- Lets a gripper be shifted fore and aft under an underwater vehicle and then be clamped fast.
- Datum: the underside of the bottom plate, z up.
- Plate: polypropylene, 10 thick, with slots 8 wide and 56 long.
- Above: the gripper's foot lies on the plate at z = 10, with two M4 threads, 6 deep and 26 apart, over each slot. Their holes run on through the foot, which is 9 thick, so the screw's end has room.
- Screw: M4 x 20 from below, with a button head of 7.6.
- Below: the floor is 7 away, and the screw's head takes 2.2 of that.
- Load: 100 N along the slots when the vehicle backs off from something it holds, shared by four places.
- Sea water; 160 a year.

The screw's 7.6 head would drop through the 8 mm slot, so it needs a collar that is wider than the slot and slides in it.

The collar is turned from 15 mm bar in 316, which suits the stainless screw and sea water. A 14 mm flange, 1.5 thick, spans the slot and rests on about 48 mm² of plastic. To hold 25 N by friction at 0.2, each screw must clamp with 125 N, which is under 3 MPa there. Flange and head together take 3.7 of the 7 mm above the floor.

The body is 7.8 in diameter, so it runs along the slot without rattling. Two share each slot, 26 mm apart, which leaves the gripper 22 mm of travel. It is 9.5 long in a 10 mm plate. That half millimetre matters: a longer body would meet the gripper's foot first, and the plate would stay loose.

A 4.3 bore passes the screw, and the upper end is chamfered to enter the slot.

The part in OpenSCAD (millimetres):

```openscad
// Slot spacer.

$fn = 96;

EDGE = 0.5;
PLATE = 10;
SLOT_WIDTH = 8;
SPACER_FLANGE = [14, 1.5];

// Half section of a turned piece, from [diameter, z] corners.
module section(points) {
    polygon([for (p = points) [p[0] / 2, p[1]]]);
}

flange = SPACER_FLANGE[0];
thick = SPACER_FLANGE[1];

module spacer() {
    rotate_extrude()
        section([
            [4.3, -thick],
            [flange, -thick],
            [flange, 0],
            [SLOT_WIDTH - 0.2, 0],
            [SLOT_WIDTH - 0.2, PLATE - 1],
            [SLOT_WIDTH - 1.2, PLATE - EDGE],
            [4.3, PLATE - EDGE]
        ]);
}

spacer();
```
